The robot's camera head turns on a small servo. Its tilt bracket has a base of only 2 mm sheet, which flexes when the head is knocked. Design a piece to go between servo and bracket that backs up this base.

Underneath is the servo's horn, 20.5 mm in diameter, with four M2 threads on a 16 mm circle at 45 degrees. The horn's face stands 2 mm above the servo's case, and the piece turns over that case by 90 degrees each way. On top sits the bracket's base, 32 mm long and with the same four holes; its two walls stand 28.5 mm apart inside. The same M2 screws clamp everything.

The head weighs about 0.5 kg, doubled by knocks. Outdoor use, 100 a year.

The bracket's base is held within a 16 mm circle, but its walls load it 14 mm from the axis. When the head is knocked, the wall on the low side presses the base down past the horn's edge. A flat plate under the base resists that.

Stiffness grows with the cube of thickness. With 3 mm under the 2 mm base, the pressed side is stiffer by (27 + 8) / 8, more than four times. The plate is 30 mm across the walls, so it supports the whole flat of the base, up to where the bends begin.

It is laser-cut from aluminium 5052-H32 and tumbled. Being flat, it keeps the horn's 2 mm above the case as it turns. Four 2.4 mm holes let the M2 screws through; screws 8 mm long pass base and plate and still enter the horn by 3 mm.

The plate is 50 mm long, 9 mm more than the bracket at each end, with 4 mm corner radii.

CAD program (build123d, mm):

```python
"""Pan plate."""

import math
from build123d import *

SMALL_SERVO = dict(w=28.5, l=46.5, h=34, nose=11.25, horn=20.5, bolts=(16, 4, 45), m=2)
PAN_PLATE = (50, 30, 3)


def block(w, l, z0, z1, at=((0, 0),), r=0, mode=Mode.ADD, on=Plane.XY):
    with BuildSketch(on.offset(z0)) as plan:
        with Locations(*at):
            RectangleRounded(w, l, r) if r else Rectangle(w, l)
    extrude(plan.sketch, z1 - z0, dir=on.z_dir, mode=mode)


def disc(d, z0, z1, at=((0, 0),), mode=Mode.ADD, on=Plane.XY):
    with BuildSketch(on.offset(z0)) as plan:
        with Locations(*at):
            Circle(d / 2)
    extrude(plan.sketch, z1 - z0, dir=on.z_dir, mode=mode)


def holes(d, z0, z1, at=((0, 0),), on=Plane.XY):
    disc(d, z0, z1, at, Mode.SUBTRACT, on)


def circle_of(d, count, first):
    return [(d / 2 * math.cos(a), d / 2 * math.sin(a)) for a in (math.radians(first + k * 360 / count) for k in range(count))]


with BuildPart() as plate:
    block(*PAN_PLATE[:2], 0, PAN_PLATE[2], r=4)
    holes(2.4, 0, PAN_PLATE[2], circle_of(*SMALL_SERVO["bolts"]))

result = plate.part
```
